A toy quadcopter holds its height by air pressure. The sensor sits on the circuit board under a clear, vented roof, where propeller wash and light would disturb it. It needs a cover that still lets the pressure through.

Measured from the sensor's centre and the board's top:
- Sensor: 2.5 x 2.0 mm, 0.95 mm high, with an air port that must not be glued shut.
- Plug sockets begin 5.2 mm to each side; the board's edge is 3.8 mm behind.
- The roof's underside is at least 2.9 mm up over the sensor, but slopes down to about 2 mm at 2.5 mm behind its centre.
- The cover is fixed to the board before the roof closes.
- 200,000 a year.

Pressure must reach the port slowly and evenly, while gusts and light stay out. Open-cell foam does that: air seeps through, but a draught loses its speed in the pores.

The piece is 6 x 5 mm. That leaves a rim 1.75 mm wide at the sides and 1.5 mm at front and rear, where adhesive holds it to the board, clear of the port. It also stays 2.2 mm away from the plug sockets.

At 3 mm thick it leaves about 2 mm of foam over the sensor, and the sloping roof squeezes its rear edge by about 1 mm, which helps to keep it down.

It is cut from sheet on a steel-rule die, with 1 mm corners. How well it steadies the reading in the propellers' wash is to be tested.

CAD program (build123d, mm):

```python
"""Barometer foam."""

from build123d import *

FOAM_W, FOAM_L, FOAM_T = 6, 5, 3  # it sticks to the board by its rim only, and leaves the sensor's port free

with BuildPart() as foam:
    with BuildSketch():
        RectangleRounded(FOAM_W, FOAM_L, 1)
    extrude(amount=FOAM_T)

result = foam.part
```
